- Job: guard the cables and hoses that rise through the hollow swivel joint of a welding robot, and keep the joint's grease away from them.
- Datum: the shoulder at the bottom of the base's seat. Heights are measured upward.
- Base, fixed: bore 110 mm from 0 to 18 mm, open below the shoulder at 100 mm.
- Centre gear, turning round the sleeve: bore 113 mm from 118 to 224 mm.
- Lip seal in the turret, for a 110 mm shaft: from 226 to 238 mm. The turret turns half a turn each way at 105°/s.
- A plastic liner with a wall of about 4 mm goes inside and is made to suit. It must leave at least 80 mm clear.
- Grease outside, moving cables inside; no outside load.
- 800 a year.

One outside diameter can serve both the base's seat and the seal, so I keep the sleeve plain. Up to the seal's top it is 110.08 mm, which presses 0.08 mm into the base and runs 1.5 mm clear of the centre gear. It is 243 mm long, so it stands 5 mm above the seal and the lip never meets the end.

The bore is 100 mm, the same as the opening below. That leaves a 5 mm wall, stiff enough to press in and stay round under the lip. With a 4 mm liner, 92 mm stays clear.

I turn it from seamless S355 pipe, as solid bar would mostly become chips. The lip rubs at only 1.83 rad/s × 55 mm = 0.1 m/s, so a fine-turned surface will do without hardening. For the press fits, the bore has a 0.5 mm lead-in at both ends, and the outside has one at the foot. The seal needs more: its lip goes on over the top end, which should be about 5.5 mm smaller than a 110 mm shaft. A 0.5 mm lead-in would make it only 1 mm smaller, and its edge would catch and cut the lip. So the outside of the top end tapers over its last 5 mm, down to 104.5 mm, and both edges of the taper are rounded to 1 mm. The taper starts level with the seal's top, so the lip still runs on the full diameter, and about 2 mm of wall is left at the end.

CAD program (CadQuery, mm):

```python
"""Cable sleeve. Its foot, which stands on the base's shoulder, lies at z = 102."""

import cadquery as cq

LEAD_IN = 0.5
DRIVE_FIT = 0.08
SLEEVE_START, SLEEVE_END = 102, 345
SLEEVE_RADIUS = (110 + DRIVE_FIT) / 2
BORE_RADIUS = 100 / 2
# The seal's lip goes on over this taper, which starts level with the seal's top: radius, level
SEAL_TAPER = [(SLEEVE_RADIUS, 340), (104.5 / 2, SLEEVE_END)]
SEAL_ROUNDING = 1

# Outside, the taper takes the place of the upper lead-in
profile = [
    (SLEEVE_RADIUS - LEAD_IN, SLEEVE_START),
    (SLEEVE_RADIUS, SLEEVE_START + LEAD_IN),
    *SEAL_TAPER,
    (BORE_RADIUS + LEAD_IN, SLEEVE_END),
    (BORE_RADIUS, SLEEVE_END - LEAD_IN),
    (BORE_RADIUS, SLEEVE_START + LEAD_IN),
    (BORE_RADIUS + LEAD_IN, SLEEVE_START),
]

result = (
    cq.Workplane("XZ")
    .polyline(profile)
    .close()
    .revolve(360, (0, 0), (0, 1))
    # Both edges of the taper
    .edges("%CIRCLE")
    .filter(lambda e: e.Center().z > SEAL_TAPER[0][1] - 1 and e.radius() > SEAL_TAPER[1][0] - 1)
    .fillet(SEAL_ROUNDING)
)
```
